- Skin and control panel of an indoor robot's rear half.
- Datum: floor and robot's centre, rear toward +y.
- Deck above: 500 wide, rear edge y = 375, corner radius 100. It must overhang every control.
- Two 22 mm emergency stops (IEC 60947-5-1), one per corner, z = 146; heads 40 across, 33.5 proud of the skin.
- In the rear face at z = 146: rocker switch 28.3 × 21.8 at x = 0; 16 mm buttons at ±35; M20 sockets at ±66; M18 sensors at ±99.
- Charging contacts: two strips 80 × 10 at z = 89.5 and 114.5, on a block with M3 screws at x = ±51, z = 86 and 118.
- Roof 1.5 thick, top z = 177. A moving apron needs the sides free above z = 130.5 up to y = 208.5.
- Frame walls x = ±237.5, M4 threads at y = 25 and 185, z = 90.
- Castors at (±126, 270): wheel 75 × 32, trail 30.
- 300 a year.

The stop buttons shape the plan. I cut 110 mm off each corner, which leaves a flat about 120 mm long between the bends, facing outward. The button heads then end 14 mm inside the deck's outline. With a cut of 90 mm they would be level with it.

The skin is 480 mm wide and ends at y = 367. It rises to z = 175.5 under the roof, and steps down to 130.5 at the sides to free the apron.

A castor wheel sweeps 69 mm, which at axle height would come within about a millimetre of the corner flats. The skin therefore ends at z = 73, near the wheels' tops, where they reach out only about 44 mm.

It is one strip of 1.5 mm DC01, laser cut with its openings and rolled at four corners to 40 mm inside. The controls' holes are 0.2 to 0.4 mm over size to leave room for powder. A window of 84 × 41 mm clears the charging strips' screws behind, and four 4.2 mm holes take clinch nuts for their block.

The model, in CadQuery:

```python
"""Rear skirt. Rises to a tail that carries the controls, and a stop button on each corner flat."""

import cadquery as cq

DECK_L = 750
HEIGHT = 245
SKIN, SEAM = 1.5, 0.5
BODY_X = 240
BODY_Y = 367
SKIRT_Z = 73
LEDGE_Z = 130.5
SKIRT_FIX = [(25, 90), (185, 90)]  # y, z on the skirts' springy legs
TAIL_Z = 177
TAIL_CORNER = 110
TAIL_R = 40
HOOD_Y = 200
SHROUD_GAP = 3.5
SHROUD_Y = HOOD_Y + SHROUD_GAP
COVER_Y = SHROUD_Y + SKIN + SHROUD_GAP
PANEL_Z = 146
STOP_HOLE = 22.3
INLET_X, RELEASE_X, SWITCH_X, RESET_X, LAN_X = -66, -35, 0, 35, 66
SONAR_X = 99
SONAR_D = 18
STRIP = (80, 10, 4)
STRIP_PITCH = 25
INSULATOR_FIX = (51, 16)
CHARGE_Z = 102
CLEAR = {3: 3.4, 4: 4.5, 5: 5.5, 6: 6.6, 8: 9}  # ISO 273, medium
CLINCH = {3: (4.2, 6.3, 1.5), 4: (5.4, 7.9, 2), 6: (8.7, 11, 4)}  # self-clinching nuts: shank, body, height
SIDES = (-1, 1)


def corner(side):
    """The middle of one of the tail's corner flats: x along it, y up, z outward."""
    return cq.Plane((side * (BODY_X - TAIL_CORNER / 2), BODY_Y - TAIL_CORNER / 2, PANEL_Z), (-1, side, 0), (side, 1, 0))


line = [(BODY_X, SEAM / 2), (BODY_X, BODY_Y - TAIL_CORNER), (BODY_X - TAIL_CORNER, BODY_Y),
        (TAIL_CORNER - BODY_X, BODY_Y), (-BODY_X, BODY_Y - TAIL_CORNER), (-BODY_X, SEAM / 2)]

# the bent sheet, open at the front, top and bottom
skirt = (
    cq.Workplane("XY", origin=(0, 0, SKIRT_Z))
    .polyline(line).close()
    .extrude(TAIL_Z - SKIN - SKIRT_Z)
    .edges("|Z and (not <Y)").fillet(TAIL_R + SKIN)
    .faces("|Z or <Y").shell(-SKIN)
)

# the legs stop at the ledge, ahead of the tail
above_legs = (
    cq.Workplane("XY", origin=(0, 0, LEDGE_Z + HEIGHT / 2))
    .box(DECK_L, 2 * COVER_Y, HEIGHT)
    .edges("|X").fillet(4)
)
skirt = skirt.cut(above_legs)

leg_holes = (
    cq.Workplane("YZ", origin=(-DECK_L, 0, 0))
    .pushPoints(SKIRT_FIX).circle(CLEAR[4] / 2)
    .extrude(2 * DECK_L)
)
skirt = skirt.cut(leg_holes)

for side in SIDES:
    stop_hole = (
        cq.Workplane(corner(side))
        .workplane(offset=-2 * SKIN)
        .circle(STOP_HOLE / 2)
        .extrude(4 * SKIN)
    )
    skirt = skirt.cut(stop_hole)

# the controls' holes are 0.2 to 0.4 over, for the powder
strip_hole = (
    cq.Workplane("XZ", origin=(0, 0, CHARGE_Z))
    .rect(STRIP[0] + 4, STRIP_PITCH + 16)
    .extrude(-DECK_L)
    .edges("|Y").fillet(4)
)
control_holes = (
    cq.Workplane("XZ", origin=(0, 0, PANEL_Z))
    .pushPoints([(SWITCH_X, 0)]).rect(28.7, 22.2)
    .pushPoints([(INLET_X, 0), (LAN_X, 0)]).circle(20.3 / 2)
    .pushPoints([(RELEASE_X, 0), (RESET_X, 0)]).circle(16.2 / 2)
    .pushPoints([(-SONAR_X, 0), (SONAR_X, 0)]).circle((SONAR_D + 0.3) / 2)
    .extrude(-DECK_L)
)
insulator_holes = (
    cq.Workplane("XZ", origin=(0, 0, CHARGE_Z))
    .rarray(2 * INSULATOR_FIX[0], 2 * INSULATOR_FIX[1], 2, 2)
    .circle(CLINCH[3][0] / 2)
    .extrude(-DECK_L)
)

result = skirt.cut(strip_hole).cut(control_holes).cut(insulator_holes)
```
